- A layer of the iron core under a servo motor's magnets. The core is two packs, each 24 mm long.
- Datum: shaft axis, x through the middle of the shaft's keyway.
- Shaft: 15.95 mm diameter; keyway 3 mm wide, floor at x = 7.1.
- Magnets: eight a pack, inner radius 11.9 mm, each spanning 40°, glued on. They need guiding sideways while the glue sets.
- The second pack's magnets must stand 7.5° round from the first's, against cogging, on the same straight keyway.
- Peak torque 3.8 N m over both packs; 4500 rpm at most.
- Yearly need: 2.82 million.

The 7.5° between packs could take two different sheets. I avoid that by setting the key 3.75° off a magnet's middle: turn the whole pack over and its magnets land 3.75° to the other side. One die then serves both packs.

The sheet is a ring, 23.8 mm outside and 16 mm inside, stamped from 0.5 mm M400-50A. Eight ribs, 0.9 mm wide and 0.5 mm high, stand in the 1 mm spaces between magnets and guide them during gluing.

The key is punched in one piece with the ring, 2.94 mm wide, and ends 0.15 mm above the keyway's floor, so the bore alone centres the pack. If it carried the whole 3.8 N m, that would be about 500 N at 7.7 mm radius, some 30 MPa on its flank. The glue on the shaft shares it.

Two half-sheared pegs at 10 mm radius clinch the sheets into a pack inside the die.

CAD program (OpenSCAD, mm):

```openscad
// Rotor lamination.

$fn = 192;

SHEET = 0.5;
LOCK_D = 1;
LOCK_H = 0.25;
POLES = 8;
ROW_SKEW = 7.5;
CORE_D = 23.8;
CORE_SEAT_D = 16;
CORE_RIB = [0.9, 0.5];
CORE_LOCKS = 2;
CORE_LOCK_R = 10;
CORE_KEY_W = 3;
CORE_KEY_PLAY = 0.06;
CORE_KEY_X = 7.25;
eps = 0.01;

// A ring with a low rib between each two magnets. Its key lies half the skew off a pole, so the second pack is the first turned over.
module rotor_sheet() {
    difference() {
        union() {
            circle(d = CORE_D);
            for (k = [0 : POLES - 1])
                rotate(180 / POLES + ROW_SKEW / 2 + 360 / POLES * k)
                    translate([CORE_D / 2, 0])
                        square([2 * CORE_RIB[1], CORE_RIB[0]], center = true);
        }
        circle(d = CORE_SEAT_D);
    }
    translate([CORE_KEY_X + 1, 0])
        offset(r = SHEET / 2)
            offset(delta = -SHEET / 2)
                square([2, CORE_KEY_W - CORE_KEY_PLAY], center = true);
}

module rotor_locks() {
    for (k = [0 : CORE_LOCKS - 1])
        rotate(ROW_SKEW / 2 + 90 + 360 / CORE_LOCKS * k)
            translate([CORE_LOCK_R, 0, 0])
                children();
}

difference() {
    union() {
        linear_extrude(SHEET)
            rotor_sheet();
        rotor_locks()
            cylinder(d = LOCK_D, h = SHEET + LOCK_H);
    }
    rotor_locks()
        translate([0, 0, -eps])
            cylinder(d = LOCK_D, h = LOCK_H + eps);
}
```
